This is the middle step of the reducer in a robot vacuum's drive wheel: it takes a small pinion's motion and passes it on, slower, to the output gear. Heights are from the gear case's inner floor.
- It turns on a fixed steel pin of 2 mm, held at both ends. The cover lies at 10.4 mm.
- Driver: nylon pinion, module 0.8, 12 teeth, shift +0.35, at 4.7 to 10.2 mm; centre distance 21.6 mm.
- Driven: nylon gear, module 0.8, 42 teeth, shift −0.35, at 0.4 to 5.4 mm; centre distance 21.6 mm.
- Round the pin the floor has a thrust collar of 3.4 mm diameter, then a groove 0.6 mm deep out to 7.4 mm.
- Peak torque at the output gear: 0.8 N·m. Greased.
- Two in each robot, 120,000 a year.

The centre distances leave no choice of teeth: 42 to mesh with the driver, 12 to mesh with the output gear. With 12 teeth a standard profile would be undercut, and the shift of +0.35 prevents that.

The small gear carries the load: 0.8 N·m / 16.8 mm = 48 N. Over the 5 mm of contact that is 48 / (5 × 0.8 × 0.3) = 40 MPa at the root, where acetal yields near 65 MPa. Acetal also runs well against the nylon of both neighbours. Injection moulding makes both gears as one piece.

The small gear is 5.7 mm long and covers its mate's whole face. The large one is 4 mm wide and starts 0.5 mm above the output gear. A ring recess 2 mm deep thins its web, so that it shrinks evenly. A 5 mm boss faces the cover, and 0.2 mm of play remains at each end.

The gate sits on the small gear's face, 2.6 mm from the axis, where its stub runs free in the floor's groove.

The part in CadQuery (millimetres):

```python
"""Second gear. Its z starts at the motor's face, 1.6 mm below the gear case's inner floor."""

import math
import cadquery as cq

SMALL_WHEEL, LARGE_WHEEL = (0.8, 12, 0.35), (0.8, 42, -0.35)
BACKLASH = 0.14
GEAR_BORE = 2.15
CASE_WALL, CASE_DEPTH = 1.6, 12  # from the motor's face to the cover
LAYER_2 = (7.5, 11.5)


def polar(r, angle):
    return r * math.cos(math.radians(angle)), r * math.sin(math.radians(angle))


def gear(module, count, shift, start, end):
    """An involute spur gear of 20 degrees, with a tooth on +x, from one level to another."""
    pitch, pressure = module * count / 2, math.radians(20)
    base, tip, root = pitch * math.cos(pressure), pitch + module * (0.95 + shift), pitch - module * (1.25 - shift)
    involute = lambda a: math.tan(a) - a
    thick = module * (math.pi / 2 + 2 * shift * math.tan(pressure)) - BACKLASH * module
    half = lambda r: math.degrees(thick / 2 / pitch + involute(pressure) - involute(math.acos(min(base / r, 1))))
    middle = (root + tip) / 2
    outline = cq.Workplane("XY", origin=(0, 0, start)).moveTo(*polar(root, -half(root)))
    for k in range(count):
        a = 360 * k / count
        if k > 0:
            outline = outline.lineTo(*polar(root, a - half(root)))
        outline = (
            outline.threePointArc(polar(middle, a - half(middle)), polar(tip, a - half(tip)))
            .lineTo(*polar(tip, a + half(tip)))
            .threePointArc(polar(middle, a + half(middle)), polar(root, a + half(root)))
        )
    return outline.close().extrude(end - start)


small_wheel = gear(*SMALL_WHEEL, CASE_WALL + 0.2, LAYER_2[0])
large_wheel = gear(*LARGE_WHEEL, *LAYER_2)

# ring-shaped recess in the top, its walls drafted by 3 degrees
top, floor = LAYER_2[1], LAYER_2[1] - 2
lean = 2 * math.tan(math.radians(3))
recess = (
    cq.Workplane("XZ")
    .polyline([(7 / 2, top), (26 / 2, top), (26 / 2 - lean, floor), (7 / 2 + lean, floor)])
    .close()
    .revolve(360, (0, 0, 0), (0, 1, 0))
)

boss = cq.Workplane("XY", origin=(0, 0, top)).circle(5 / 2).extrude(0.3)
bore = cq.Workplane("XY").circle(GEAR_BORE / 2).extrude(CASE_DEPTH)

result = small_wheel.union(large_wheel).cut(recess).union(boss).cut(bore)
```
